A conveyor roller turns about a still axle, which is clamped between two side frames 472.9 mm apart by a 5/16-18 UNC screw at each end, reaching 15.9 mm in and tightened to 12 N m. Two plastic caps slide on it, each with a hexagon bore 11.4 mm across flats that it must key. Measured from each frame, the bearing's mid-plane is at 18.1 mm and the cap's 17 mm hub ends at 23.8 mm; there the axle must stop the hub from moving further inward, with 0.5 mm of play. Each bearing brings up to 190 N across the axis, and goods add 100 N along it. A spring contact on one flat leads static charge to the frames. It works indoors, and 100,000 are needed a year.

The caps' bores call for 7/16 in hexagon, 11.11 mm across flats, and cold-drawn S235 comes in that shape. It is sawn, faced, drilled and tapped, then only oiled, so the spring contact still meets steel.

The screw pulls about 7.6 kN. The chamfer leaves a flat ring of 37 mm² round the hole, which sees 204 MPa, so I make the chamfer no larger.

To stop the hubs, a press pinches two opposite corners up into lugs 15.2 mm across their tips, well beyond the bore's 13.2 mm corners. They start 24.3 mm from the end, which gives the 0.5 mm of play. The thread runs 20.5 mm deep with the tap's lead, and the drill's point ends at 24.2 mm, so the lugs are staked on solid bar.

Bending stress is greatest at the lugs. Counting only the 7.6 mm core between the punch marks, 190 × 18.1 N mm on about 100 mm³ gives 34 MPa.

CAD program (CadQuery, mm):

```python
"""Shaft."""

from math import cos, radians, tan
import cadquery as cq

LENGTH = 469.9
CAP_OUT = 4.8  # cap beyond the rim
BEARING_W = 9
BEARING_Z = 7.3
BEARING_BACK = BEARING_Z + BEARING_W
HEAD_L = 1.2
HUB_END = BEARING_BACK + HEAD_L
HEX = 11.11  # 7/16 in
SHAFT_OUT = 1.5
SHAFT_L = LENGTH + 2 * SHAFT_OUT
END = SHAFT_OUT + CAP_OUT
THREAD_D = 7.94
THREAD_L = 20.5
DRILL_D, DRILL_L, DRILL_POINT = 6.6, 23, 140
END_FACE_R, MOUTH = 5.4, 0.2
LUG_L, LUG_T, LUG_ROOT, LUG_TOP, LUG_ROUND = 4, 3.2, 3.8, 7.6, 0.3
LUG_PLAY = 0.5  # the lugs locate the roller, so that its grooves stay in line and no cap reaches a frame
LUG_Z = END + HUB_END + LUG_PLAY + LUG_L / 2
staked = True

point = DRILL_D / 2 / tan(radians(DRILL_POINT / 2))
shaft = cq.Workplane("XY").polygon(6, HEX / cos(radians(30))).extrude(SHAFT_L / 2)

# Chamfer and tapped hole
chamfer = (
    cq.Workplane("XZ")
    .polyline([(END_FACE_R, 0), (HEX, 0), (HEX, HEX - END_FACE_R)])
    .close()
    .revolve(360, (0, 0, 0), (0, 1, 0))
)
hole = (
    cq.Workplane("XZ")
    .polyline([
        (0, 0), (THREAD_D / 2 + MOUTH, 0), (THREAD_D / 2, MOUTH), (THREAD_D / 2, THREAD_L),
        (DRILL_D / 2, THREAD_L), (DRILL_D / 2, DRILL_L), (0, DRILL_L + point),
    ])
    .close()
    .revolve(360, (0, 0, 0), (0, 1, 0))
)
shaft = shaft.cut(chamfer).cut(hole)

if staked:
    # Two corners are pinched up into lugs behind the cap's hub
    lug_x = (LUG_ROOT + LUG_TOP) / 2
    punch = (
        cq.Sketch()
        .push([(-lug_x, LUG_Z), (lug_x, LUG_Z)])
        .rect(LUG_TOP - LUG_ROOT, LUG_L)
        .reset()
        .vertices()
        .fillet(LUG_ROUND)
        .reset()
    )
    shaft = shaft.cut(cq.Workplane("XZ").placeSketch(punch).extrude(HEX, both=True))
    shaft = shaft.union(cq.Workplane("XZ").placeSketch(punch).extrude(LUG_T / 2, both=True))

result = shaft.mirror("XY", (0, 0, SHAFT_L / 2), union=True)
```
